Please design the shaft that turns a dispensing pump's rotor through a short rocking rod. Take the centre of the rod's upper ball as zero, with heights upward.

The ball is 9.44 mm, pushes up with 190 N and rocks 3°. A 4 mm pin, 12 long, carries torque through it. The rod's 12 mm barrel starts 5.5 mm below zero. A rubber hose of 12 mm bore covers the joint up to 6.5 mm.

Two lip seals for a 14 mm shaft sit at 8.5 to 15.5 and 26 to 33 mm and are slid on from below. Two bearings, 20 mm bore and 10 wide, sit at 37.5 and 53.5 mm; their inner rings are 23.8 mm outside. The coupling's rubber star, 19.2 mm across with four 5.2 mm legs that must be squeezed to 5 mm, rests on the shaft at 69.5 mm and is 10 mm high. The other hub's two claws fill two opposite gaps.

Torque peaks at 5 N m, total thrust is 308 N upward, and speed reaches 80 rpm. The lower end stands in adhesive or paste at 20 bar. Yearly need: 300.

Adhesive reaches the lower end, so the shaft is 316, turned from bar with the seat diameters ground. Hard chrome goes only on the seals' track, where the lips would wear bare 316.

The socket is a 9.5 mm hole with a 118° drill point. The ball rests in that cone, so thrust bypasses the pin. The rim ends 4.3 mm below the ball's centre, clear of the rocking barrel. At 13 mm outside it stretches the hose and leaves 1.75 mm of wall. The pin is pressed into a 3.98 mm hole.

A 1.5 mm taper from 13 to 14 mm spreads the seal lips as they slide on. The solid 14 mm section sees 9 MPa at 5 N m.

A 23.5 mm collar, 6 mm long, separates the bearings and touches only their inner rings. Above the 20.01 mm seats the shaft drops to 19.8 mm, so the upper bearing slides over it. Two claws, 9 mm high, are milled on the end, which saves a separate hub.

The model, in OpenSCAD:

```openscad
/*
Drive shaft, upright as in the pump. Its zero is the socket's rim, 4.3 mm below the ball's centre.

The heights named z_ count from the tip of the pump's outlet, 172.5 mm below the ball's centre.
*/

$fn = 96;
eps = 0.01;

edge = 0.3;
lead_in = 0.5;
bearing_grip = 0.01;  // k5 seats
drill_angle = 118;
z_upper_joint = 172.5;
// the like sockets of rotor and drive shaft; the rim counts from the ball's middle
joint_d = 13;
joint_bore = 9.5;
joint_rim = 4.3;
ball_play = 0.06;
ball_d = joint_bore - ball_play;
joint_pin_d = 4;
cover_lap = 6.5;
z_shaft = z_upper_joint - joint_rim;
shaft_lead = 1.5;  // taper that spreads the seals' lips
shaft_collar_d = 23.5;
shaft_collar = 6;
bearing_bore = 20;
bearing_width = 10;
z_bearing = 210;
z_upper_bearing = z_bearing + bearing_width + shaft_collar;
coupling_d = 19.8;
claw_height = 9;
star_leg = 5;
z_star = 242;
seal_bore = 14;
pin_grip = 0.02;

// Half section of a turned piece as [radius, z], from corners [diameter, z] or [diameter, z, chamfer].
function outline(points) =
    let (plain = [for (p = points) [p[0] / 2, p[1]]], n = len(points))
    [for (k = [0 : n - 1])
        let (here = plain[k])
        each len(points[k]) == 2
            ? [here]
            : [for (other = [plain[(k + n - 1) % n], plain[(k + 1) % n]])
                here + (other - here) * points[k][2] / norm(other - here)]];

function drill_point(d) = d / 2 / tan(drill_angle / 2);

// Room for the coupling's star, which leaves two opposite quadrants between its legs as claws.
module star_space() {
    linear_extrude(claw_height + eps)
        difference() {
            square(2 * coupling_d, center = true);
            for (turn = [0, 180])
                rotate(turn)
                    translate([star_leg / 2, star_leg / 2])
                        square(coupling_d);
        }
}

joint_apex = ball_d / 2 / sin(drill_angle / 2);  // the ball rests in the drill's cone
joint_floor = joint_apex - drill_point(joint_bore);

shaft_top = z_star - z_shaft;
shaft_seats = [z_bearing - z_shaft, z_upper_bearing - z_shaft];
shaft_seat_d = bearing_bore + bearing_grip;
shaft_track = joint_rim + cover_lap + shaft_lead;
drive_shaft_outline = outline([
    // socket, from the axis to its outside
    [0, joint_rim + joint_apex],
    [joint_bore, joint_rim + joint_floor],
    [joint_bore, 0, edge],
    [joint_d, 0, lead_in],
    // seals' track
    [joint_d, shaft_track - shaft_lead],
    [seal_bore, shaft_track],
    [seal_bore, shaft_seats[0] - 1],
    // bearing seats and collar
    [shaft_seat_d, shaft_seats[0] - 1, lead_in],
    [shaft_seat_d, shaft_seats[0] + bearing_width],
    [shaft_collar_d, shaft_seats[0] + bearing_width],
    [shaft_collar_d, shaft_seats[1]],
    [shaft_seat_d, shaft_seats[1]],
    [shaft_seat_d, shaft_seats[1] + bearing_width],
    // coupling, up to the claws' ends
    [coupling_d, shaft_seats[1] + bearing_width + lead_in],
    [coupling_d, shaft_top + claw_height],
    [0, shaft_top + claw_height]
]);

difference() {
    rotate_extrude()
        polygon(drive_shaft_outline);
    translate([0, 0, joint_rim])
        rotate([90, 0, 0])
            cylinder(d = joint_pin_d - pin_grip, h = joint_d + 2 * eps, center = true);
    translate([0, 0, shaft_top])
        star_space();
}
```
